The front of a benchtop centrifuge needs a cover that carries the keypad. In mm: x rearward, y left of the rotor axis, z above the bench.

- The cabinet behind it ends at x -271 and spans y ±267.5, z 20 to 273.
- A steel panel at x -271 has keyholes at y 0 and ±248: 10 wide at z 247, then 6.5 wide up to z 255.
- Through holes in the floor, underside z 20, M4 threads are reached from below at x -261, y ±200.
- The lid's front leans back 27 degrees from x -292, z 283. The console continues it.
- The keypad lies flush in the console, in a seat 195 x 68 and 3 deep, centred at y -145.5. It is shaped to suit the seat. Keys take 4.5 N.
- An 8 mm hexagon key must pass at y -18, z 53.
- Live wiring lies behind; ethanol wipes the outside.
- 1,000 a year.

A sloped console, mounting bosses and a keypad seat in one piece suit injection moulding. Flame-retardant ABS is used because live wiring lies behind. The wall is 3 mm, and the mould opens front to rear, so the sides lean in 1.5 mm over 80 mm.

The console slopes at 27 degrees, in line with the lid, and is 93 mm long to take the 68 mm keypad. The keypad's opening is bevelled by 30 degrees. Its lower edge then keeps 3 degrees of draft toward the front, where a square edge would be undercut.

Three bosses take threaded inserts for the studs that slide up into the keyholes. They are cored to within 4 mm of the outer face to avoid sink marks. They reach 0.5 mm further back than the rim, so the fascia seats on them.

Two tongues reach under the floor, where screws stop it from sliding down again. Their slots are open to the rear and widen from 4.8 to 5.2 mm, so they too draw without a slide. The 11 mm hole clears the key's 9.2 mm corners.

CAD program (CadQuery, mm):

```python
"""Fascia."""

from math import cos, radians, sin, tan
import cadquery as cq

FRONT = -271
HALF = 267.5
FLOOR = 20
DECK = 273
TONGUE_SCREWS = [(FRONT + 10, side * 200) for side in (-1, 1)]
SLOPE, BROW, CHIN, KNEE, CONSOLE_L, WALL = 27, -298, -290, 162, 93, 3
FASCIA_SEAM = FRONT - 0.5
SIN, COS = sin(radians(SLOPE)), cos(radians(SLOPE))
FASCIA_STUDS = [(y, 255) for y in (-248, 0, 248)]
KEYPAD = cq.Plane(origin=(BROW - 45 * SIN, -145.5, DECK - 45 * COS), xDir=(0, -1, 0), normal=(-COS, 0, SIN))
KEYPAD_SIZE = (195, 68)
KEYPAD_BEVEL = 30
RELEASE = (-18, 53)


def outline(*corners):
    """A face through corners (x, y) or (x, y, radius)."""
    points = [c[:2] for c in corners]
    face = cq.Sketch().polygon([*points, points[0]])
    for x, y, radius in (c for c in corners if len(c) == 3):
        face = face.vertices(cq.selectors.NearestToPointSelector((x, y, 0))).fillet(radius).reset()
    return face


def fascia_body():
    seam = FASCIA_SEAM
    profile = outline((seam, DECK), (BROW - 0.5 * SIN, DECK - 0.5 * COS, 6), (BROW - CONSOLE_L * SIN, DECK - CONSOLE_L * COS, 6),
                      (CHIN, KNEE, 2), (CHIN, FLOOR + 0.3, 4.5), (seam, FLOOR))
    plan = (
        cq.Workplane("XY")
        .polyline([(seam, -HALF), (seam, HALF), (seam - 80, HALF - 1.5), (seam - 80, 1.5 - HALF)])
        .close()
        .extrude(DECK + 1)
    )
    body = cq.Workplane("XZ").placeSketch(profile).extrude(HALF, both=True).intersect(plan)
    return body.faces("<Y or >Y").edges("not >X").fillet(4)


def keypad_seat():
    """The countersunk opening in the console."""
    width, height = KEYPAD_SIZE
    inset = WALL * tan(radians(KEYPAD_BEVEL))
    outer = cq.Sketch().rect(width, height).vertices().fillet(2.5).reset()
    inner = cq.Sketch().rect(width - 2 * inset, height - 2 * inset).vertices().fillet(2.5 - inset).reset()
    return cq.Workplane(KEYPAD).placeSketch(outer, inner.moved(cq.Location(cq.Vector(0, 0, -WALL)))).loft()


fascia = fascia_body().faces(">X").shell(-WALL)

for y, z in FASCIA_STUDS:
    deep = FRONT - (BROW - (DECK - z) * SIN / COS)
    stud = (
        cq.Workplane("XY", origin=(FRONT, y, z))
        .polyline([(0, 2.5), (0, 5), (0.3 - deep, 5.35), (0.3 - deep, 0), (3.8 - deep, 0), (3.8 - deep, 2), (-9, 2.5)])
        .close()
        .revolve(360, (0, 0, 0), (1, 0, 0))
    )
    fascia = fascia.union(stud)

fork = outline((-3, -2.4, 2), (9, -2.6), (9, 2.6), (-3, 2.4, 2))
for x, y in TONGUE_SCREWS:  # forked tongues, screwed up against the base
    for high, reach in ((WALL + 1, -WALL), (WALL, 18)):
        draft = 2 * abs(reach) * tan(radians(0.6))
        tongue = (
            cq.Workplane("YZ", origin=(FASCIA_SEAM, y, FLOOR - WALL + high / 2))
            .rect(24, high)
            .workplane(offset=reach)
            .rect(24 - draft, high - draft)
            .loft()
        )
        fascia = fascia.union(tongue)
    fascia = fascia.cut(cq.Workplane("XY", origin=(x, y, 0)).placeSketch(fork).extrude(FLOOR))

# stud ends trimmed flush with the console
fascia = fascia.cut(cq.Workplane(KEYPAD).rect(1000, 200).extrude(10))
fascia = fascia.cut(keypad_seat())
fascia = fascia.cut(cq.Workplane("YZ", origin=(CHIN, *RELEASE)).circle(11 / 2).extrude(WALL, both=True))

result = fascia
```
